A robot's neck needs a cover that hides its nodding drive and cables while the head moves. The cover turns with the neck, 80° each way; the head nods 30° each way above it.

All sizes in mm from a datum on the nodding axis, x along that axis, z up.

- **Inside:** the mechanism stays within a 50 radius dome, and a 50 radius cylinder below it, where its widest part is a floor disc 99.6 across. Beyond x = 18 and above z = −30, only the link and the cables reach further than 40 from the datum.
- **Support:** a post with a flat top at z = 34, from x = −33 to −24, with two M3 threads at x = −28.5, y = ±7.
- **Head:** a hollow shell, open underneath. Apart from the link and cables, nothing of it comes within 55 of the datum. With the head upright, the inside of its rim is about 83 in front of the datum and 13 below it at the chin, and about 65 behind the datum and 19 above it at the rear.
- **Head link:** from x = 21 to 33 and 30 wide, it rises through the cover. Camera cables run beside it, out to about x = 37. The cover goes on from above, over the link.
- **Torso:** a round opening, 114 across, its rim 43 to 57 below the datum.

It carries only its own weight and knocks. Yearly need: 100.

Because the head nods about the datum, a dome centred there keeps the same gap at every angle. An outside radius of 53 mm leaves 2 mm to the head and 4 mm to the torso's opening. The wall is 3 mm.

Below the dome it runs on as a cylinder to z = −89, at least 30 mm under the opening's rim, so no edge shows.

A slot from x = 20 to 38 reaches 60° to front and rear of vertical. It clears the link through its whole swing, lets the cables out, and lets the cover drop over the link.

By itself the slot doesn't stay hidden, and it can trap a finger. At 30° forward the head's rear rim rises to about z = 49, while the slot reaches down to about z = 20. Fingers can get in there or from under the chin, and the link closes on the slot's end from about 30 mm to under 10 mm. So I ask the link's designer for a shutter just inside the dome: a curved band 1.5 mm thick, of 49 mm outside radius, from x = 19 to 39, reaching 95° to front and rear of the link, with a notch for the cables, 12 mm wide from x = 33 outward. It should be aluminium, as plastic that thin would bend in under a finger. At full nod its trailing end still reaches 65°, past the slot's 60°, so it covers the slot at every nod and leaves only a recess 4 mm deep. Its leading end dips to z = −26, where the mechanism leaves room. The cover is drawn to suit: it clears the shutter by 1 mm, and still drops on from above. Until the link has its shutter, the head mustn't nod with people in reach.

One inside boss rests on the post. Two M3 cap screws clamp 4 mm of it, with their heads sunk below the dome's surface.

At 100 a year it isn't worth a mould, so I print it in PA12 powder, then sand and paint it.

CAD program (FreeCAD, mm):

```python
"""Neck sleeve. A dome about the pitch axis, with a slot for the head's lever and cables."""

import math
import FreeCAD as App
import Part
from FreeCAD import Vector

PITCH_H = 569
NECK_R = 53


def polar(r, angle):
    return r * math.cos(math.radians(angle)), r * math.sin(math.radians(angle))


def block(x, y, z):
    """A box between two values of each coordinate."""
    return Part.makeBox(x[1] - x[0], y[1] - y[0], z[1] - z[0], Vector(x[0], y[0], z[0]))


def both(v):
    return -v, v


CLEARANCE = 3.4
COUNTERBORE = 6
SIZE_17_REAR = 9 + 6.5 + 6 + 4 + 1 + 4 + 8 + 4 + 0.7 + 0.8 + 4
PEDESTAL_TOP = 470
NECK_WALL = 3
PITCH_FACE = 22
POST_T = 9
POST_R = 34
POST_X = PITCH_FACE - SIZE_17_REAR + 2 - POST_T
SCREW_GRIP = 4
LEVER_T = 8

hem, x = PEDESTAL_TOP + 10 - PITCH_H, POST_X + POST_T / 2

# Dome and skirt
inner_r = NECK_R - NECK_WALL
c = math.sqrt(0.5)
outer_arc = Part.Arc(Vector(NECK_R, 0, 0), Vector(NECK_R * c, 0, NECK_R * c), Vector(0, 0, NECK_R))
inner_arc = Part.Arc(Vector(0, 0, inner_r), Vector(inner_r * c, 0, inner_r * c), Vector(inner_r, 0, 0))
profile = Part.Wire([
    Part.LineSegment(Vector(NECK_R, 0, hem), Vector(NECK_R, 0, 0)).toShape(),
    outer_arc.toShape(),
    Part.LineSegment(Vector(0, 0, NECK_R), Vector(0, 0, inner_r)).toShape(),
    inner_arc.toShape(),
    Part.LineSegment(Vector(inner_r, 0, 0), Vector(inner_r, 0, hem)).toShape(),
    Part.LineSegment(Vector(inner_r, 0, hem), Vector(NECK_R, 0, hem)).toShape(),
])
sleeve = Part.Face(profile).revolve(Vector(0, 0, 0), Vector(0, 0, 1), 360)

# Screw post under the dome
post = block((x - 5, x + 5), both(13), (POST_R, NECK_R)).common(Part.makeSphere(NECK_R - 1))
sleeve = sleeve.fuse(post).removeSplitter()

# a shutter on the lever, 1 inside the dome, has to close this slot
start, end = PITCH_FACE - 2, PITCH_FACE + LEVER_T + 8
corners = [Vector(start, y, z) for y, z in [(0, 0), polar(70, 30), (0, 90), polar(70, 150)]]
slot = Part.Face(Part.makePolygon(corners + corners[:1])).extrude(Vector(end - start, 0, 0))
sleeve = sleeve.cut(slot)
sleeve = sleeve.cut(block((PITCH_FACE - 2, PITCH_FACE + LEVER_T), both(25), (0, NECK_R)))

# Clearance holes, with their counterbores
for y in both(7):
    sleeve = sleeve.cut(Part.makeCylinder(CLEARANCE / 2, SCREW_GRIP + 1, Vector(x, y, POST_R)))
    sleeve = sleeve.cut(Part.makeCylinder(COUNTERBORE / 2, 20, Vector(x, y, POST_R + SCREW_GRIP)))

result = sleeve.removeSplitter()
Part.show(result)
```
